A pool boat has a slim float on its port side with a paddle at the stern end; this is the float's outer tube, one a year. Distances are from its aft end. Saddles of 68 mm bore carry it from above at 500 and 990 mm, held by band clamps. A paddle plug, turned to suit the bore, fills the first 115 mm and takes 2.9 mm tapping screws at 33 and 102 mm, top and bottom. A cap with a 68.2 mm socket closes the fore end at 1190 mm.

A control cable with an 8.5 mm conduit enters around 443 mm, from 57° inboard of the top, on a bend of 100 mm radius. Its stiff end fitting is 16.2 mm across. Foam inside gives the lift, so water may enter. The paddle pushes sideways with 26 N, 90 mm behind the tube.

Saddles and cap both call for 68 mm outside, which is standard rainwater pipe: PVC with a 1.5 mm wall, light and proof against pool water. It is sawn to 1190 mm, drilled and slotted.

The cable needs a slot 18 mm wide, which clears its 16.2 mm end fitting, and 80 mm long for the sloping entry. The slot lies just behind the aft saddle, where the paddle's push bends the tube most. There the moment is 26 N × 0.57 m = 15 N m. With the slot cut out, the section sees about 4 MPa, little for PVC.

Since foam does the floating, I don't try to seal the slot. A 6 mm hole at the bottom, at the same distance from the end, drains the tube ashore. Four 3.3 mm holes pass the plug's screws.

CAD program (FreeCAD, mm):

```python
"""Port tube. X runs forward, with the aft end at x = -745. The slot is on top here; in the boat the tube is turned 57 degrees about its length, which brings the slot inboard."""

import FreeCAD as App
import Part
from FreeCAD import Vector

TAPPING_CLEAR = 3.3
TUBE_D = 68
TUBE_WALL = 1.5
TUBE_AFT, TUBE_FORE = -745, 445
ENTRY_X, ENTRY_LONG, ENTRY_W, ENTRY_ANGLE = -302, 80, 18, 57  # a slot, inboard of the top, passes the made-up push-pull cable
TUBE_DRAIN_D = 6  # under the slot; the tubes are not sealed: closed-cell foam keeps them afloat
HINGE_X = -740
PLUG_SCREW_XS = (28, 97)


def turned(angle):
    return App.Placement(Vector(0, 0, 0), App.Rotation(Vector(1, 0, 0), angle))


def at(x, y, z):
    return App.Placement(Vector(x, y, z), App.Rotation())


FLIP = turned(180)
PLUG_SCREWS = [turned(turn) * at(x, 0, TUBE_D / 2) for turn in (0, 180) for x in PLUG_SCREW_XS]


def tube_holes(side):
    """Places and diameters in a side tube, which is built with its slot on top."""
    upright = turned(-side * ENTRY_ANGLE)
    return [*[(upright * at(HINGE_X, 0, 0) * place, TAPPING_CLEAR) for place in PLUG_SCREWS], (upright * FLIP * at(ENTRY_X, 0, TUBE_D / 2), TUBE_DRAIN_D)]


def entry_slot():
    r = ENTRY_W / 2
    x0, x1 = ENTRY_X - ENTRY_LONG / 2, ENTRY_X + ENTRY_LONG / 2
    edges = [
        Part.LineSegment(Vector(x0 + r, -r, 0), Vector(x1 - r, -r, 0)).toShape(),
        Part.Arc(Vector(x1 - r, -r, 0), Vector(x1, 0, 0), Vector(x1 - r, r, 0)).toShape(),
        Part.LineSegment(Vector(x1 - r, r, 0), Vector(x0 + r, r, 0)).toShape(),
        Part.Arc(Vector(x0 + r, r, 0), Vector(x0, 0, 0), Vector(x0 + r, -r, 0)).toShape(),
    ]
    return Part.Face(Part.Wire(edges))


def make_starboard_tube():
    start, along = Vector(TUBE_AFT, 0, 0), Vector(1, 0, 0)
    length = TUBE_FORE - TUBE_AFT
    tube = Part.makeCylinder(TUBE_D / 2, length, start, along)
    tube = tube.cut(Part.makeCylinder(TUBE_D / 2 - TUBE_WALL, length, start, along))
    tube = tube.cut(entry_slot().extrude(Vector(0, 0, TUBE_D)))
    for place, d in tube_holes(-1):
        hole = Part.makeCylinder(d / 2, 5, Vector(0, 0, -5))
        tube = tube.cut(hole.transformed(place.toMatrix()))
    return tube


result = make_starboard_tube().mirror(Vector(0, 0, 0), Vector(0, 1, 0))
Part.show(result)
```
